- End wall of a 1:12 desk's case; carries the top and holds two legs. Two per desk, 10,000 a year.
- Datum: inner face, middle of the depth (y = 0), lower edge z = 0.
- The top rests on it at z = 21.5, over a depth of 44. The top is solid wood that swells front to back, and it overhangs the inner face by 7.25; stay within that.
- Front and back panels, 3 thick, butt against the inner face at its two ends.
- A drawer floor 1.5 thick and 38 long, centred, has its upper face at z = 9 and enters this panel by 1 mm.
- Two leg tenons, 4.7 square and 7 long, come up from below. Their outer faces lie at y = ±19 and 3 mm inside the panel; the leg shoulders reach 1.8 further out.
- Loads: 10 N down from the top; 5 N sideways on a leg, 36.5 below.
- The desk should be light; it is sold bare.

Spruce keeps the weight down. The grain runs upright: the top's load then goes down along it, the tenons get long-grain glue faces, and the panel swells front to back together with the top.

At 6 mm thick it keeps 3 mm of wood outside each 3 mm deep notch, enough to cover the 1.8 mm of leg shoulder. The notches are 4.8 wide for a 4.7 tenon. They run up to 8.5, so the cutter's 1.5 mm corner radius starts only at the tenon's end.

The floor's groove is 1 deep and 1.7 high, with its upper edge at z = 9. It is 40 long, so its rounded ends lie beyond the floor's square corners, and it stops 2 mm short of the visible edges.

All the routing is on the inner face and symmetric front to back, so one shape serves both ends of the desk.

CAD program (FreeCAD, mm):

```python
"""Side panel, lying on its inner face: the brief's y runs along x here, and its z along y."""

import FreeCAD as App
import Part
from FreeCAD import Vector

HEIGHT = 64
LEG_H = 37.5
SIDE_T = 6
TOP_T = 5
CASE_D = 44
PANEL_T, THIN = 3, 1.5  # front and back; floors and drawer boxes
HOUSING, GLUE_GAP = 1, 0.2  # depth of the grooves and housings; their play
HOUSING_R, FINE_R = 1.5, 0.75  # corners that the two small router cutters leave
CASE_TOP = HEIGHT - TOP_T
CASE_H = CASE_TOP - LEG_H
INNER_L = CASE_D - 2 * PANEL_T
GROOVE_L, GROOVE_W = INNER_L + 2 * HOUSING, THIN + GLUE_GAP
TENON, TENON_L, TENON_PLAY, NOTCH_DEPTH = 4.7, 7, 0.1, 3
NOTCH_W = TENON + TENON_PLAY
NOTCH_PITCH = INNER_L - NOTCH_W
RAIL = 1.5
DEEP_H = 11
RAIL_Z = CASE_H - RAIL
DEEP_Z = RAIL_Z - DEEP_H


def pocket(x, y, length, width, depth, radius):
    """A routed pocket centred on x, y, with its upright edges rounded."""
    block = Part.makeBox(length, width, depth, Vector(x - length / 2, y - width / 2, 0))
    upright_edges = [e for e in block.Edges if abs(e.tangentAt(e.FirstParameter).z) > 0.9]
    return block.makeFillet(radius, upright_edges)


def upright(length, low, high, floor):
    """A solid board on its inner face, grain upright, grooved for a drawer floor."""
    groove = pocket(0, floor - GROOVE_W / 2, GROOVE_L, GROOVE_W, HOUSING, FINE_R)
    board = Part.makeBox(length, high - low, SIDE_T, Vector(-length / 2, low, 0))
    return board.cut(groove)


# notches for the legs' tenons
notches = [
    pocket(x, 0, NOTCH_W, 2 * (TENON_L + HOUSING_R), NOTCH_DEPTH, HOUSING_R)
    for x in (-NOTCH_PITCH / 2, NOTCH_PITCH / 2)
]
side = upright(CASE_D, 0, CASE_H, DEEP_Z).cut(notches)

result = side
Part.show(result)
```
